A toothed belt turns a robot's forearm, and this piece closes the belt's case and carries the motor. From the roll axis, y to the left and z up, the case has M5 threads at (-50, ±36), (30, ±55) and (68, ±41) mm. A 28 mm cable liner comes through on the axis. The motor's axis is at y = 112 and shifts by 3 mm in all to tighten the belt; its pulley has 41 mm flanges and must go in 6 mm nearer to pass the belt. The motor's plate is held at (66, ±20) and (148, 0) by M5 screws. Motor: 1.7 kg, belt pull up to 200 N. Mechanics must be able to check the belt's tension without dismantling. 200 a year.

This is a motor mount as much as a lid, so I make it a flat plate of 8 mm 6061-T6. The thickness gives the plate's three M5 screws up to 8 mm of thread.

The outline follows the case: a 72 mm radius round the roll axis and a 42 mm one round the motor, joined by hollow curves. A 30 mm hole clears the cable liner by 1 mm all round. The pulley goes in through a slot 46 mm wide, 2.5 mm clear of its flanges on each side. The slot is 55 mm long, which covers the 3 mm of tightening and the 6 mm needed to hook the belt.

A 16 mm hole at (44, 22) lies over the belt's upper run, so it can be seen and plucked there. A finger would reach the running belt through it, so a 16 mm rubber plug closes it between checks and keeps out spatter too. All openings are laser-cut with the outline; the threads are tapped and the screw holes drilled in a jig.

The part in FreeCAD (millimetres):

```python
"""Belt case cover. The origin is on the roll axis; x points to the left and y up. The motor's plate lies on z = 0, the case on z = 8."""

import math
import FreeCAD as App
import Part
from FreeCAD import Vector

ROLL_HEIGHT = 200  # the roll axis above the elbow
CLEAR = {3: 3.4, 4: 4.5, 5: 5.5, 6: 6.6, 8: 9, 10: 11, 12: 13.5, 16: 18}


def repeated(places, offsets):
    return [(u + du, v + dv) for u, v in places for du, dv in offsets]


def slot(u, v, width, travel):
    return [(u + travel / 2, v, width / 2), (u - travel / 2, v, width / 2)]


def hollow(first, second, radius):
    """The hollow corner between two circles of an anticlockwise outline."""
    span, near, far = math.dist(first[:2], second[:2]), first[2] + radius + 0.1, second[2] + radius + 0.1
    angle = math.atan2(second[1] - first[1], second[0] - first[0]) - math.acos((near**2 + span**2 - far**2) / (2 * near * span))
    return first[0] + near * math.cos(angle), first[1] + near * math.sin(angle), -radius


def arcs(circles):
    """Start, middle and end of the arc on each circle, where a taut band runs anticlockwise round them all."""
    normals = [math.atan2(b[1] - a[1], b[0] - a[0]) - math.acos((a[2] - b[2]) / math.dist(a[:2], b[:2])) for a, b in zip(circles, circles[1:] + circles[:1])]
    found = []
    for (u, v, radius), arrive, leave in zip(circles, normals[-1:] + normals[:-1], normals):
        sweep = (leave - arrive) % math.tau - math.tau * (radius < 0)
        found.append([Vector(u + radius * math.cos(t), v + radius * math.sin(t), 0) for t in (arrive, arrive + sweep / 2, arrive + sweep)])
    return found


def outline(circles):
    bends, edges = arcs(circles), []
    for bend, following in zip(bends, bends[1:] + bends[:1]):
        edges += [Part.Arc(*bend).toShape(), Part.makeLine(bend[2], following[0])]
    return Part.Face(Part.Wire(edges))


def belt_centres(pitch, teeth, first, second):
    """The distance between two pulleys of first and second teeth under a belt of so many teeth."""
    free = pitch * (teeth - (first + second) / 2) / 4
    return free + math.sqrt(free**2 - (pitch * (second - first) / math.pi) ** 2 / 8)


CASE_COVER = 8
ROLL_BELT_PITCH, ROLL_BELT_TEETH, ROLL_MOTOR_TEETH, ROLL_PULLEY_TEETH = 5, 75, 24, 36
ROLL_MOTOR_Y = belt_centres(ROLL_BELT_PITCH, ROLL_BELT_TEETH, ROLL_MOTOR_TEETH, ROLL_PULLEY_TEETH)
CASE_LOBE, CASE_ROUND = (ROLL_MOTOR_Y, ROLL_HEIGHT, 42), (0, ROLL_HEIGHT, 72)
CASE_OUTLINE = [CASE_LOBE, hollow(CASE_LOBE, CASE_ROUND, 120), CASE_ROUND, hollow(CASE_ROUND, CASE_LOBE, 120)]
CASE_SCREWS = [(-50, 36), (-50, -36), (30, 55), (30, -55), (ROLL_MOTOR_Y - 44, 41), (ROLL_MOTOR_Y - 44, -41)]


def round_holes(offsets, diameter):
    return [Part.makeCylinder(diameter / 2, CASE_COVER, Vector(u, v, 0)) for u, v in offsets]


BELT_TRAVEL = 3
ROLL_PLATE_SCREWS = [(-46, 20), (-46, -20), (36, 0)]
CABLE_HOLE, BELT_HOOK = 30, 6  # the J4 motor goes in this much nearer, so that its pulley's flange passes the belt
INSPECTION_PLACE, INSPECTION_HOLE = (44, 22), 16  # the J4 belt is seen and plucked through it

plate = outline([(y, z - ROLL_HEIGHT, r) for y, z, r in CASE_OUTLINE]).extrude(Vector(0, 0, CASE_COVER))

openings = round_holes([(0, 0)], CABLE_HOLE) + round_holes([INSPECTION_PLACE], INSPECTION_HOLE)
openings.append(outline(slot(ROLL_MOTOR_Y - BELT_HOOK / 2, 0, 46, BELT_TRAVEL + BELT_HOOK)).extrude(Vector(0, 0, CASE_COVER)))

cuts = round_holes(repeated([(ROLL_MOTOR_Y, 0)], ROLL_PLATE_SCREWS), 5)  # motor plate screws, tapped M5
cuts += round_holes(CASE_SCREWS, CLEAR[5])  # cover screws

result = plate.cut(openings + cuts)
Part.show(result)
```
